Body of a flush cabinet lock, carrying its moving parts in a door cut-out. 100,000 a year, IP54.

Datum: spindle axis, back of flange; z outward, handle toward −y; mm.
- Door 1–3 thick, cut-out 29 wide, y −123 to 17. Gasket 2, squeezed a third.
- Clamp behind presses the door at x ±18.25 to ±26, y −88.5 to 3. Its M5 screws: y −22 and −62, entering at z −17.
- Spindle: head Ø23.8 seated at z −13.5, journal Ø17.9 with O-ring; wave washer needs z −26.4 to −27.
- Stop plate, z −27 to −30: two opposite fingers, radius 11.3–14.4, flanks 2.75 off the axis. Stop them 90° apart at 15 N m.
- Handle 24.6 wide, top z 4; its barrel at y −85 sweeps Ø24 to z −20.5.
- Button 24.2 wide; Ø3 pin at y −103, z −9.5; spring at y −110.5.
- Ø3 keeper pin at y −75.1, z −15.5, carrying 296 N.

The body needs a closed floor for IP54 and many seats at once, so it is a zinc die casting, chromed, with 1° draft on its main walls.

The trough is 28.5 mm wide outside, which leaves side walls of about 1.6 mm beside the handle. Its floor drops to z −23 only under the barrel. The 40 x 150 mm flange overlaps the cut-out all round. Two rails, 1.35 mm high and opposite the clamp, land on the door and set the gasket's squeeze.

The screw threads are blind, in posts inside the trough, so only the spindle bore and the filled pin holes open to the cabinet. Two lugs beside the boss, 5.5 mm wide, stop the fingers. Each takes 15 / (2 x 0.013) = 580 N on about 2.7 x 2.2 mm, or 97 MPa.

Two inner bosses 20 mm apart support the keeper pin close to its load. A spigot on the floor centres the button's spring.

The model, in CadQuery:

```python
"""Housing."""

from math import atan2, cos, degrees, radians, sin, tan
import cadquery as cq

draft_angle = 1
slope = tan(radians(draft_angle))
face_w, face_l, face_r, face_z, face_top = 40, 150, 3, 4, 22
bevel_w, bevel_h = 2, 1.2
cutout_w, cutout_l, cutout_play = 29, 140, 0.5  # door cut-out 140 x 29, sheet 1 to 3
face_y, body_w = face_top - face_l / 2, cutout_w - cutout_play
recess_w, recess_end, wall = 25.5, -119, 2
floor_z, pocket_z = -13.5, -23  # inner floors
pocket_y = (-97.3, -72)  # its inner ends
boss_d, boss_z, bore_d = 24.5, -26.4, 18  # spindle boss
lug_w, lug_r, lug_z = 5.5, (11.6, 14.4), -29.2  # stop lugs
screw_y, post_d, post_z = (-22, -62), 10.5, (-17, -1)  # posts for the M5 bracket screws
m5_tap, m5_drill = 12, 13.3
rail_w, door_z = 1.6, -1.35  # two rails seat on the door opposite the bracket's flanges and set the gasket's squeeze
bracket_y = (-88.5, 3)
journal_z = boss_z - 0.6
handle_l = 101
lip_l = 2
pivot_y = -handle_l - lip_l
pivot_z = -9.5
pin_d = 3
spigot_d = 4.6
spigot_h = 2
spring_y = -7.5
cylinder_y = -85
barrel_z = -17
bolt_hub = 8
keeper_y, keeper_z = cylinder_y + bolt_hub + 0.4 + pin_d / 2, barrel_z + pin_d / 2
keeper_span, keeper_boss, keeper_boss_y, keeper_boss_z = 20, (3.4, 7), keeper_y + 0.8, keeper_z + 4


def up(z):
    return cq.Workplane("XY", origin=(0, 0, z))


def down(z):
    """A workplane that faces the back of the lock."""
    return cq.Workplane(cq.Plane((0, 0, z), (-1, 0, 0), (0, 0, -1)))


def span(width, y0, y1, r):
    """A rectangle on the centre line from y0 to y1, with corner radius r."""
    return cq.Sketch().push([(0, (y0 + y1) / 2)]).rect(width, y1 - y0).reset().vertices().fillet(r)


def edges_at(body, z):
    return body.edges().filter(lambda e: all(abs(e.positionAt(t).z - z) < 1e-4 for t in (0, 0.3, 1)))


def cross_hole(y, z, d):
    """A pin hole right across the piece."""
    return cq.Workplane("YZ", origin=(0, y, z)).circle(d / 2).extrude(face_w / 2, both=True)


def tapped_hole(y, z, d, pitch, tap, drill):
    """A blind thread upward from z, with the rest of the tap drill's hole and its point."""
    r = (d - pitch) / 2
    return (
        cq.Workplane("XZ", origin=(0, y, 0))
        .polyline([(0, z), (d / 2, z), (d / 2, z + tap), (r, z + tap), (r, z + drill), (0, z + drill + 0.6 * r)])
        .close()
        .revolve(360, (0, 0), (0, 1))
    )


def trough_plan(width, end, r):
    x = width / 2
    return (
        cq.Sketch()
        .arc((x, 0), (0, x), (-x, 0))
        .segment((-x, end))
        .segment((x, end))
        .close()
        .assemble()
        .vertices("<Y")
        .fillet(r)
    )


def rail_plan():
    inner_x = face_w / 2 - rail_w / 2
    return (
        cq.Sketch()
        .push([(side * (face_w - rail_w) / 2, sum(bracket_y) / 2) for side in (1, -1)])
        .rect(rail_w, bracket_y[1] - bracket_y[0])
        .reset()
        .vertices(cq.selectors.BoxSelector((-inner_x, -face_l, -1), (inner_x, face_l, 1)))
        .fillet(1)
    )


def cast_housing():
    screws = [(0, y) for y in screw_y]

    # flange, with its bevel measured along the drafted side
    side_angle = radians(2 * draft_angle)
    bevel_z = face_z - bevel_h * cos(side_angle)
    inset = bevel_z * tan(side_angle)
    bevel_angle = degrees(atan2(bevel_w + bevel_h * sin(side_angle), face_z - bevel_z))
    body = up(0).placeSketch(span(face_w, face_top - face_l, face_top, face_r)).extrude(bevel_z, taper=2 * draft_angle)
    bevel = span(face_w - 2 * inset, face_top - face_l + inset, face_top - inset, face_r - inset)
    body = body.union(up(bevel_z).placeSketch(bevel).extrude(face_z - bevel_z, taper=bevel_angle))

    # trough
    trough = trough_plan(body_w, recess_end - wall, 3)
    body = body.union(down(0).placeSketch(trough).extrude(wall - floor_z, taper=draft_angle))
    body = edges_at(body, floor_z - wall).fillet(1.5)

    # cylinder pocket
    pocket = span(body_w, pocket_y[0] - wall, pocket_y[1] + wall, 3)
    body = body.union(down(0).placeSketch(pocket).extrude(wall - pocket_z, taper=draft_angle))
    body = edges_at(body, pocket_z - wall).fillet(1.5)

    # end ribs that locate it in the cut-out
    ribs = span(3, face_y - (cutout_l - cutout_play) / 2, face_y + (cutout_l - cutout_play) / 2, 1)
    body = body.union(down(0).placeSketch(ribs).extrude(6, taper=draft_angle))
    body = (
        edges_at(body, 0)
        .filter(
            lambda e: abs(e.Center().x) < face_w / 2 - face_r
            and abs(e.Center().y - face_y) < face_l / 2 - face_r
        )
        .fillet(0.4)
    )

    # rails
    body = body.union(down(0).placeSketch(rail_plan()).extrude(-door_z, taper=2 * draft_angle))

    # spindle boss
    body = body.union(down(floor_z).circle(boss_d / 2).extrude(floor_z - boss_z, taper=draft_angle))

    # stop lugs
    grow = -journal_z * slope
    lugs = span(lug_w + 2 * grow, -lug_r[1] - grow, lug_r[1] + grow, 0.8)
    body = body.union(down(0).placeSketch(lugs).extrude(-lug_z, taper=draft_angle))
    body = body.cut(up(lug_z).circle(lug_r[0] + 0.1).extrude(boss_z - lug_z, taper=2 * draft_angle))

    # recess
    recess = trough_plan(recess_w, recess_end, 1.5)
    body = body.cut(down(face_z).placeSketch(recess).extrude(face_z - floor_z, taper=draft_angle))
    body = edges_at(body, floor_z).fillet(0.5)
    pocket = span(recess_w, *pocket_y, 1.5)
    body = body.cut(down(face_z).placeSketch(pocket).extrude(face_z - pocket_z, taper=draft_angle))
    body = edges_at(body, pocket_z).fillet(0.8)
    body = body.newObject(body.faces(">Z").val().innerWires()[0].Edges()).fillet(0.4)

    # screw posts
    for plane, z in zip((down, up), post_z):
        post = plane(floor_z).pushPoints(screws).circle(post_d / 2)
        body = body.union(post.extrude(abs(z - floor_z), taper=1.5 * draft_angle))
    body = edges_at(body, post_z[1]).fillet(2)
    for z in (floor_z, floor_z - wall):
        body = (
            edges_at(body, z)
            .filter(lambda e: e.geomType() == "CIRCLE" and abs(e.radius() - post_d / 2) < 0.1)
            .fillet(0.8)
        )

    # bosses of the keeper pin
    bosses = (
        cq.Sketch()
        .push([(side * (keeper_span + keeper_boss[0]) / 2, keeper_boss_y) for side in (1, -1)])
        .rect(*keeper_boss)
        .reset()
        .vertices()
        .fillet(1)
    )
    body = body.union(up(pocket_z).placeSketch(bosses).extrude(keeper_boss_z - pocket_z, taper=draft_angle))

    # spigot of the button spring
    body = body.union(up(floor_z).center(0, pivot_y + spring_y).circle(spigot_d / 2).extrude(spigot_h, taper=8))

    # cored holes
    body = body.cut(up(post_z[0]).pushPoints(screws).circle(1.85).extrude(m5_drill, taper=1.5 * draft_angle))
    return body.cut(down(floor_z).circle(bore_d / 2 - 0.25).extrude(floor_z - boss_z, taper=1.5 * draft_angle))


result = cast_housing().copyWorkplane(up(floor_z)).cskHole(bore_d, bore_d + 1.2, 90, floor_z - boss_z)
for y in screw_y:
    result = result.cut(tapped_hole(y, post_z[0], 5, 0.8, m5_tap, m5_drill))
result = result.cut(cross_hole(pivot_y, pivot_z, pin_d))
result = result.cut(cross_hole(keeper_y, keeper_z, pin_d))
```
